The short level member at the top of a welded roof frame on a small sailing drone.

- Datum: its own middle, on the boat's centreline.
- Two rafters of 40 mm square aluminium tube slope down outward at 24°. Their centrelines meet its own 155 mm each side. Their feet are welded to side rails, 725 mm from the centreline.
- A ridge tube lies flat on top, held by two 4.2 mm tapping screws 17 mm each side.
- On the front frame only, a bracket bolts to the after face with two M6 screws, 55 mm each side, level with the centreline. It steadies the wing's bearing and can push or pull with 1.85 kN.
- Only one make of collar, please, for front and aft frames.
- Spray and sun; the frame is coated.
- 40 a year.

A welded corner is simplest when both tubes have the same section and each is cut at half the angle. So the collar is 40 × 40 × 2 mm tube with both ends sawn at 12°, longer on top. It measures 310 mm on its centreline.

The bracket's pull is the load that counts. The collar's ends don't rest on anything firm: collar and rafters bend as one beam, held at the rafters' feet. Each bolt brings 925 N, 670 mm from a foot. With the feet fixed and no help from the ridge, that bends the collar's middle with about 925 × 0.67² / 1.45 = 286 N m. With the bolt holes taken off, about 2,800 mm³ of section modulus remains: 102 MPa, against 240 MPa for 6061-T6 away from the welds. At the welded ends 194 N m is left, on 3,540 mm³: 55 MPa, about half of what the softened aluminium bears.

An M6 screw through the whole tube would crush its thin walls. So the front wall has 11 mm holes that let the screw heads in, and the back wall has 6.6 mm holes that they clamp on. The top has two 3.3 mm pilot holes for the ridge. All holes are drilled after welding, so distortion doesn't shift them. The aft collar simply leaves the bracket's holes empty.

CAD program (CadQuery, mm):

```python
"""Collar. The origin is its middle; x runs across the boat to port, y points up and z forward."""

import math
import cadquery as cq

RAFTER = (40, 40, 2)
PITCH, EAVE_Y, EAVE_Z = 24, 786, 787  # the roof's slope, and where the solar panels' lower edges lie: out from the centreline, and height in the boat
COS, TAN = (f(math.radians(PITCH)) for f in (math.cos, math.tan))
COLLAR_Z = 1046
COLLAR_HALF = EAVE_Y - (COLLAR_Z + RAFTER[1] / 2 / COS - EAVE_Z) / TAN
RIDGE_BOLT_Y = 17
STEADY_BOLT_Y = 55
CLEAR = {3: 3.4, 4: 4.5, 5: 5.5, 6: 6.6, 8: 9, 10: 11}
ACCESS = {4: 9, 6: 11, 8: 17}  # lets a screw's head through the near wall of a tube
PILOT = 3.3
SIDES = (-1, 1)


def box_tube(size, length):
    w, h, wall = size
    bore = cq.Workplane("XY").box(length, w - 2 * wall, h - 2 * wall).edges("|X").fillet(1)
    return cq.Workplane("XY").box(length, w, h).edges("|X").fillet(wall + 1).cut(bore)


def mitred(half, angle, reach):
    """The space between the two mitres, which lean outwards as they rise."""
    lean = reach * math.tan(math.radians(angle))
    return (
        cq.Workplane("XY")
        .polyline([(-half + lean, -reach), (half - lean, -reach), (half + lean, reach), (-half - lean, reach)])
        .close()
        .extrude(reach, both=True)
    )


steady_bolts = [(s * STEADY_BOLT_Y, 0) for s in SIDES]
ridge_bolts = [(s * RIDGE_BOLT_Y, 0) for s in SIDES]

piece = (
    box_tube(RAFTER, 2 * COLLAR_HALF + 40)
    .intersect(mitred(COLLAR_HALF, PITCH / 2, RAFTER[0]))
    .cut(
        cq.Workplane("XY")
        .pushPoints(steady_bolts)
        .circle(ACCESS[6] / 2)
        .extrude(RAFTER[1] / 2)
    )
    .cut(
        cq.Workplane("XY")
        .pushPoints(steady_bolts)
        .circle(CLEAR[6] / 2)
        .extrude(-RAFTER[1] / 2)
    )
    .cut(
        cq.Workplane("XZ")
        .pushPoints(ridge_bolts)
        .circle(PILOT / 2)
        .extrude(-RAFTER[0] / 2)
    )
)

result = piece
```
